- Closes the underside of a robot arm's base, so that wires and plugs inside can't hang out or be pinched when the arm is set down on its mounting plate.
- Datum: the base's mounting face, which stands flat on that plate.
- The base has a recess of 146 mm diameter, 5 mm deep from the datum. Its floor is a ring that runs in to an opening of about 126 mm.
- In that ring are six M3 threads, 8 mm deep, on a 137 mm circle, evenly spaced.
- Nothing, screw heads included, may stand past the datum.
- Load: the weight of a loose harness, and a hand's push.
- Dry workshop; opened only for service.
- 500 a year.

The cover only has to span 126 mm and stay inside a 5 mm recess, so a flat disc does the job. Bends or ribs would add work and use up depth.

The depth sets the thickness. An M3 cap head is 3 mm high, so 1.5 mm of sheet leaves 0.5 mm to the mounting face. A 2 mm sheet would bring the heads level with it, with nothing left for tolerance.

The disc is 145 mm across, which leaves 0.5 mm all round in the recess and about 9 mm of bearing on the ring. Six 3.4 mm holes on the 137 mm circle take up the position errors of the threads.

I laser cut it from 5052-H32. This sheet resists corrosion without a coating, and outline and holes come from one cut with no tool to pay for. Deburring finishes it.

The model, in CadQuery:

```python
"""Base cover. z = 0 is its outer face, under the screw heads, 3.5 mm inside the base's mounting face; z points into the base."""

import cadquery as cq

CLEARANCE = {3: 3.4, 4: 4.5, 5: 5.5, 6: 6.6, 8: 9}

COVER_D = 145
COVER_T = 1.5
HOLES_D = 3
HOLES_PCD = 137

result = (
    cq.Workplane("XY")
    .circle(COVER_D / 2)
    .polarArray(HOLES_PCD / 2, 30, 360, 6)
    .circle(CLEARANCE[HOLES_D] / 2)
    .extrude(COVER_T)
)
```
